Inside an ROV rated for 150 m, a shaft runs from one hull shell to the other. A pendulum and a camera arm swing on it in plain bushes of 12 mm bore, in dry air. Each end sits in a 12 mm blind seat, and the seats' floors are 144 mm apart. Under water the shells bend inward and lean on the shaft's ends with about 10 kN, but at the surface it must not hold the hull open. Cross pins of 4 mm, 61.5 mm to each side of the middle, key it to the shells. A third, 30.5 mm to port, fixes a clutch hub that passes up to 3.5 N m. All three pins are parallel. The yearly need is 600.

The 10 kN thrust sets the material, since the torque is small. At a 4 mm cross hole about 65 mm² remains, so the stress is 10,000 / 65 = 154 MPa. 7075-T6 takes that with a factor of about three, at a third of steel's weight. Taken as pinned at both ends, the shaft would buckle at about 34 kN.

It is a plain turned bar 143.8 mm long. The missing 0.2 mm lets the hull close on its seals at the surface, and the shells take it up at depth. I turn it to 11.95 mm, because hard anodising adds to the diameter and gives the bushes a hard track. The three 4 mm holes are drilled in one direction, in one setting. At 3.5 N m the clutch pin carries about 290 N at each side of the shaft. Both ends have 0.5 mm chamfers to find their seats.

The model, in FreeCAD:

```python
"""Centre shaft. Under water the shells' cheeks close the end play and bear on it: 10 kN at 150 m"""

import FreeCAD as App
import Part
from FreeCAD import Vector

BOSS_X = 58
BOSS_BORE_DEPTH = 14
SHAFT_D = 12
SHAFT_END_PLAY = 0.2
SHAFT_PIN_Z = 61.5
SHAFT_HALF = BOSS_X + BOSS_BORE_DEPTH - SHAFT_END_PLAY / 2
PITCH_GEAR_Z0 = 26.5
PITCH_GEAR_Z1 = 34.5
CLUTCH_PIN_Z = (PITCH_GEAR_Z0 + PITCH_GEAR_Z1) / 2
SHAFT_PINS = (-SHAFT_PIN_Z, CLUTCH_PIN_Z, SHAFT_PIN_Z)
REARWARD = Vector(0, 1, 0)

d = SHAFT_D - 0.05  # before hard anodising
shaft = Part.makeCylinder(d / 2, 2 * SHAFT_HALF, Vector(0, 0, -SHAFT_HALF))
shaft = shaft.makeChamfer(0.5, [e for e in shaft.Edges if isinstance(e.Curve, Part.Circle)])
for z in SHAFT_PINS:
    shaft = shaft.cut(Part.makeCylinder(2, 2 * SHAFT_D, Vector(0, -SHAFT_D, z), REARWARD))

result = shaft
Part.show(result)
```
